The servo motor of a vertical axis stands on top of the moving head and drives a ball screw below it. It needs a seat that keeps the two in line.

Taken from the motor's axis and its flange face:
- Motor: 40 mm square, 0.65 kg, 105 mm tall, with a 30 mm spigot and four M4 screws on a 46 mm circle.
- A 20 mm coupling turns below the flange, its top 14 mm down.
- The head's base plate stands behind. Its seat is 21 mm from the axis, in a recess 56 mm wide with straight walls, and can be drilled through from the back.
- A sheet cover lies 36.5 mm in front.
- Motor torque is 1 N m at peak. The head accelerates at up to 29 m/s².
- 150 pieces a year.

Alignment comes first, so the spigot's bore and the back edge that meets the seat are both machined on one 6061 plate, 56 x 42 x 10 mm.

The 56 mm width fits the recess and sets the motor sideways. The back edge, 21 mm from the bore's centre, sets it in depth. At 10 mm thick, the plate ends 4 mm above the coupling and leaves 3 mm of metal on each side of the M4 threads in its edge.

Those two threads lie 46 mm apart. There they miss the motor's own screw holes by 2.7 mm. The motor's four screws go into threads cut through the plate, so no nuts are needed beside the coupling.

At 29 m/s² the motor pulls with 19 N, about 62 mm above the plate's lower edge, or 1.2 N m. The edge screws lie 5 mm above that edge, so each takes about 120 N.

The model, in build123d:

```python
"""Motor mount."""

import math
from build123d import *

RIGHT = (1, 0, 0)
BACK = (0, 1, 0)
UP = (0, 0, 1)
SIDES = (-1, 1)
PITCH = {3: 0.5, 4: 0.7, 5: 0.8, 6: 1, 8: 1.25, 16: 2}
LEAD_IN = 0.5
MODULE = 40
CARRIAGE_TOP = 51
BEAM_Y = 270
BEAM_BACK = BEAM_Y + MODULE / 2
SERVO_40 = dict(size=40, spigot=30, circle=46, shaft=8, reach=25, screw=4, flange=5)
Z_BASE_Y = BEAM_BACK - CARRIAGE_TOP
Z_SEAT = Z_BASE_Y - 10
SCREW_Y = 208
Z_BLOCK_FRONT = 17
MOUNT_T, MOUNT_W, MOUNT_SCREW = 10, 56, 23
BELOW_FACE = (Align.CENTER, Align.CENTER, Align.MAX)
CUT = Mode.SUBTRACT


def at(origin, z=UP, x=None):
    """A place whose z axis points along z, and its x axis along x."""
    return Location(Plane(origin, x_dir=x or (BACK if abs(z[0]) > 0.9 else RIGHT), z_dir=z))


def block(xs, ys, zs, mode=Mode.ADD):
    """A box between two values on each axis; a single number is a width about the origin."""
    spans = [sorted(s) if isinstance(s, tuple) else (-s / 2, s / 2) for s in (xs, ys, zs)]
    with Locations(tuple((a + b) / 2 for a, b in spans)):
        Box(*(b - a for a, b in spans), mode=mode)


def holes(points, out, d, depth, lead_in=0):
    """Holes into the face that looks along out."""
    with Locations(*[at(p, out) for p in points]):
        Cylinder(d / 2, depth, align=BELOW_FACE, mode=CUT)
        if lead_in:
            Cone(d / 2, d / 2 + lead_in, lead_in, align=BELOW_FACE, mode=CUT)


def tapped(points, out, m, depth):
    """Blind threads; the tap drill goes three pitches deeper."""
    holes(points, out, m, depth)
    holes(points, out, round(m - PITCH[m], 1), depth + 3 * PITCH[m])


def square(side):
    return [(a * side / 2, b * side / 2) for a in SIDES for b in SIDES]


def bolt_circle(d):
    return square(d / math.sqrt(2))


Z_BLOCK_Y = (-Z_BLOCK_FRONT, Z_SEAT - SCREW_Y)

with BuildPart() as plate:  # its top lies on z = 0
    block(MOUNT_W, (-Z_BLOCK_Y[1], Z_BLOCK_Y[1]), (-MOUNT_T, 0))
    holes([(0, 0, 0)], UP, SERVO_40["spigot"], MOUNT_T, LEAD_IN)
    holes([(x, y, 0) for x, y in bolt_circle(SERVO_40["circle"])], UP, 4, MOUNT_T)
    tapped([(s * MOUNT_SCREW, Z_BLOCK_Y[1], -MOUNT_T / 2) for s in SIDES], BACK, 4, 9)

result = plate.part
```
